Clamp a micro gearmotor against the underside of a robot's deck. Datum: the gearbox's nose face, measured backwards along the motor, and the deck's underside, measured down; mm.

The motor is 12 wide and 10 high. Its open gearbox has three brass plates, each 0.8 thick, starting at 0, 5.1 and 8.2. Between the last two, the outer 0.6 on each side is empty. The deck has two 2.2 holes for M2 screws at 9.6, 10.25 to each side of the motor's axis.

Pressing a wheel onto the shaft pushes the motor backwards with about 50 N, and this part must stop it. In use the wheel twists the motor with 0.06 N m and pushes its shaft up with 2 N, which levers the motor down on this part with about 3.5 N.

Room: from 3.3 to 16.9 along the motor, and 19 down, where the battery begins. We need 6,000 a year.

At 6,000 a year a small moulding is sensible, and it can carry the ribs that a bent strap could not. ABS is stiff enough for the clamp.

The bracket is a trough 12 long with walls of about 1.6. Its room is 9.8 deep for a 10 high motor, so the ears stop 0.2 short of the deck and the two M2 screws really squeeze the motor. The ears are 3.6 thick, with hexagonal seats that hold the nuts.

Two ribs, 2 thick, enter the 2.3 gap between the middle and rear gearbox plates by 0.45 a side. They take the 50 N over about 2 × 0.45 × 9.8 = 8.8 mm², under 6 MPa.

The outside has 1 degree of draft. The two open ends lean 4 degrees, because core and cavity shut against each other there and would scrape at less.

CAD program (build123d, mm):

```python
"""Motor bracket. The origin lies midway between the screws, 9.6 behind the gearbox's nose face and 0.2 below the deck; y points to the nose, z down.
MOTOR_X (the nose face) and BRACKET_X (the screws) are measured from the robot's middle."""

from build123d import *

PLAY = 0.2                  # tolerance in height for finding the edges where the ears meet the trough
M2_HOLE = 2.2
DRAFT = 1
SHUT_OFF = 4                # draft of the motor bracket's open ends, where the mould shuts steel on steel
MOTOR_X, MOTOR_W, MOTOR_H = 33.8, 12, 10
GEARBOX_L = 9
GEAR_PLATE, MID_PLATE = 0.8, 5.1
BRACKET_X, BRACKET_L, BRACKET_WALL, BRACKET_EAR, BRACKET_HOLES = 24.2, 12, 1.6, 3.6, 20.5
CLAMP_GAP = 0.2             # above the bracket's ears, so that its screws squeeze the motor against the deck
CUT = Mode.SUBTRACT


def bracket_blank():
    """The motor bracket before the motor's room is taken out; z = 0 faces the deck."""
    width, height = MOTOR_W + 2 * BRACKET_WALL + 0.6, MOTOR_H - CLAMP_GAP + BRACKET_WALL
    with BuildPart() as blank:
        with BuildSketch(Plane.XZ):
            Trapezoid(width, height, 90 - DRAFT, align=(Align.CENTER, Align.MIN))
        extrude(amount=BRACKET_L, both=True)
        with BuildSketch(Plane.YZ):
            Trapezoid(BRACKET_L, height, 90 - SHUT_OFF, align=(Align.CENTER, Align.MIN))
        extrude(amount=width, both=True, mode=Mode.INTERSECT)
        fillet(blank.edges().group_by(Axis.Z)[1], 0.8)
        fillet(blank.faces().sort_by(Axis.Z)[-1].edges(), 0.6)
        with BuildSketch():
            SlotCenterToCenter(BRACKET_HOLES, 7)
        extrude(amount=BRACKET_EAR, taper=DRAFT)
        fillet(blank.edges().filter_by(Axis.Y).filter_by_position(Axis.Z, BRACKET_EAR - PLAY, BRACKET_EAR + PLAY), 0.3)
        with BuildSketch(Plane.XY.offset(BRACKET_EAR)):  # seats of two ISO 4032 M2 nuts
            with GridLocations(BRACKET_HOLES, 0, 2, 1):
                RegularPolygon(2.03, 6, major_radius=False, rotation=30)
        extrude(amount=-1.6, mode=CUT)
        with GridLocations(BRACKET_HOLES, 0, 2, 1):
            Hole(M2_HOLE / 2)
    return blank.part


def bracket_room():
    """The motor's room, less two ribs that enter between the middle and rear gearbox plates."""
    gap = GEARBOX_L - 2 * GEAR_PLATE - MID_PLATE
    rib_y = MOTOR_X - BRACKET_X - MID_PLATE - GEAR_PLATE - gap / 2
    with BuildPart() as room:
        with BuildSketch(Plane.XZ):
            Trapezoid(MOTOR_W + 0.4, MOTOR_H - CLAMP_GAP, 90 - 0.6, align=(Align.CENTER, Align.MIN))
        extrude(amount=BRACKET_L, both=True)
        with BuildSketch():
            with Locations((MOTOR_W / 2 + 0.4, rib_y), (-MOTOR_W / 2 - 0.4, rib_y)):
                Rectangle(1.7, gap - 0.3)
        extrude(amount=MOTOR_H, taper=-0.6, mode=CUT)
    return room.part


with BuildPart() as bracket:
    add(bracket_blank())
    add(bracket_room(), mode=CUT)

result = bracket.part
```
